- Holds the front ends of two guide rods under a sheet floor. A loaded carriage slides on the rods.
- Datum: the floor's underside, the midline between the rods, and the plane of the rods' front ends.
- Rods: 8 f7, hardened, axes 40 mm to each side and 17.5 mm below the floor. The right one locates the carriage. The left one must be free to settle 0.3 mm either way to the carriage's own spacing, and is then locked.
- Floor: 1.5 mm steel, drilled to suit, with screws from above.
- Carriage: comes to 10.5 mm behind the datum plane at the end of its travel.
- Below: 51 mm free under the floor; the rods are locked from there.
- Load: 67 N downwards, shared by the rods.
- Dry, indoors. 300 a year.

Two rods have to stay parallel, so their seats are cut in one clamping with the outline. That makes this a milled bar, in 6061-T6.

The right seat is a round 8.02 mm bore. The left is the same height but 0.6 mm wider, so the rod can take its distance from the carriage before it is locked. An M4 set screw from below locks each rod. Rod radius plus a 4 mm screw puts the bar's lower face 8 mm under the axes, and the upper face meets the floor, so the bar is 25.5 mm high.

It is 10 mm thick, which leaves about 0.5 mm to the carriage at the end of its travel. Two M3 threads, 7.5 mm deep, take the floor's screws at 46 mm from the middle. They sit close to the rods, so 34 N a side hardly bends the bar, and they end 5 mm above the bores. The bar is 104 mm long.

The model, in FreeCAD:

```python
"""Front bar. x = 0 is the midline between the rods, y = 0 the plane of their front ends.

z = 0 is the bar's lower face, 25.48 below the floor's underside. FLOOR_Z (the floor's upper face), ROD_Z and BAR_Z are heights above the bench.
"""

import FreeCAD as App
import Part
from FreeCAD import Vector

SHEET = 1.52
FLOOR_Z = 62
ROD_X = 40
ROD_Z = 43
BAR_T = 10
BAR_Z = 35
BAR_H = FLOOR_Z - SHEET - BAR_Z
FRONT_BAR_HALF = 52
FRONT_BAR_XS = (-46, 46)  # its screws
THREADS = {2: (0.4, 2.4), 2.5: (0.45, 2.9), 3: (0.5, 3.4), 4: (0.7, 4.5), 5: (0.8, 5.5), 6: (1, 6.6), 8: (1.25, 9)}
LEAD_IN = 0.4
UP = Vector(0, 0, 1)
DOWN = Vector(0, 0, -1)
FRONT = Vector(0, -1, 0)


def holes(part, places, facing, d, depth=30):
    """Holes from each place into the work."""
    for place in places:
        part = part.cut(Part.makeCylinder(d / 2, depth, place, facing * -1))
    return part


def tapped(part, places, facing, d, depth):
    """Blind threads, drilled two pitches deeper."""
    part = holes(part, places, facing, d, depth)
    return holes(part, places, facing, d - THREADS[d][0], depth + 2 * THREADS[d][0])


def lead_in(part, d):
    """Chamfers the mouths of the bores of this diameter."""
    mouths = [e for e in part.Edges if isinstance(e.Curve, Part.Circle) and abs(2 * e.Curve.Radius - d) < 0.005]
    return part.makeChamfer(LEAD_IN, mouths)


ROD_SEAT = 8.02
BAR_THREAD = 7.5
ROD_SHIFT = 0.3  # each way
ROD_HOLE = [Vector(ROD_X, 0, ROD_Z - BAR_Z)]
ROD_THREADS = [Vector(x, BAR_T / 2, 0) for x in (-ROD_X, ROD_X)]
FRONT_BAR_THREADS = [Vector(x, BAR_T / 2, BAR_H) for x in FRONT_BAR_XS]


def rod_slot():
    """The left rod's seat: the rod takes its distance from the carriage before its screw locks it"""
    r = ROD_SEAT / 2
    z = ROD_Z - BAR_Z
    left, right = -ROD_X - ROD_SHIFT, -ROD_X + ROD_SHIFT
    a, b = Vector(left, 0, z - r), Vector(right, 0, z - r)
    c, d = Vector(right, 0, z + r), Vector(left, 0, z + r)
    outline = Part.Wire([
        Part.LineSegment(a, b).toShape(),
        Part.Arc(b, Vector(right + r, 0, z), c).toShape(),
        Part.LineSegment(c, d).toShape(),
        Part.Arc(d, Vector(left - r, 0, z), a).toShape(),
    ])
    return Part.Face(outline)


half = FRONT_BAR_HALF
threads = FRONT_BAR_THREADS

bar = Part.makeBox(2 * half, BAR_T, BAR_H, Vector(-half, 0, 0))
bar = holes(bar, ROD_HOLE, FRONT, ROD_SEAT)
bar = bar.cut(rod_slot().extrude(Vector(0, BAR_T, 0)))
bar = lead_in(bar, ROD_SEAT)
bar = holes(bar, ROD_THREADS, DOWN, 4, ROD_Z - BAR_Z)
bar = tapped(bar, threads, UP, 3, BAR_THREAD)

result = bar
Part.show(result)
```
